Each driven wheel of a tow tractor turns on two 30207 taper roller bearings, whose inner rings are clamped on a 35.03 mm shaft by a locknut. This ring stands between them and sets their play. The inner rings' facing ends are nominally 7.5 mm apart and 44.8 mm across, with the rollers and cages just outside that. Bearing widths and the housing's shoulder scatter, yet each pair must run free of play once the nut is tight. The clamp must also outlast a side force of 2.7 kN from the tyre. Gear oil surrounds it all. Two go into every tractor, 300 a year.

If this ring is too long the bearings rattle; if it is too short the nut overloads them. No fixed length suits every pair, so one end is ground to match the bearings and housing it will live with.

It is turned from C45 tube, which is harder than mild steel under the rings' edges, and left oiled. The nominal length is 7.5 mm, but a blank of that length would leave nothing to grind: within normal tolerances each bearing may be 0.2 mm wider overall and its inner ring 0.12 mm narrower, so a pair can need a ring 0.64 mm longer, and the press fits add a little more. So the blank, which the model shows, is 9 mm long. Beyond those 0.64 mm it has 0.86 mm in hand for the press fits, the housing's shoulder and a clean cut. Grinding takes the chamfers off that end, so they are cut again afterwards.

The outside is 44 mm, just under the rings' 44.8 mm, so it backs nearly their whole face and stays clear of the cages. The 35.2 mm bore slides over the shaft without locating on it. Half-millimetre chamfers keep burrs off the rings. That leaves about 420 mm² of face, on which every 10 kN of clamping makes only 24 MPa.

The model, in CadQuery:

```python
"""Hub spacer. Ground to the length that leaves the two bearings free of play when the nut is tight.

Drawn as the 9 mm blank, with stock for grinding on its outer end. z runs outward along the axle from the tractor's middle, so the ring starts at z = 383.75; ground to its nominal 7.5 mm, it ends at z = 391.25.
"""

import cadquery as cq

T30207 = (35, 72, 18.25, 17, 15, 8.7, 17, 13.86, 11.93, -117.4, 129.4)
HUB_SEATS = (385, 390)
SPACER_STOCK = 1.5  # ground off the outer end to suit the bearings and housing; that end is then chamfered again
HUB_SPACER = (HUB_SEATS[0] + T30207[3] - T30207[2], [(44, HUB_SEATS[1] + T30207[2] - T30207[3] + SPACER_STOCK)], [(35.2, HUB_SEATS[1] + T30207[2] - T30207[3] + SPACER_STOCK)], 0.5)

start, [(outside, end)], [(inside, _)], edge = HUB_SPACER

spacer = (
    cq.Workplane("XY", origin=(0, 0, start))
    .circle(outside / 2)
    .circle(inside / 2)
    .extrude(end - start)
    .edges("%CIRCLE")
    .chamfer(edge)
)

result = spacer
```
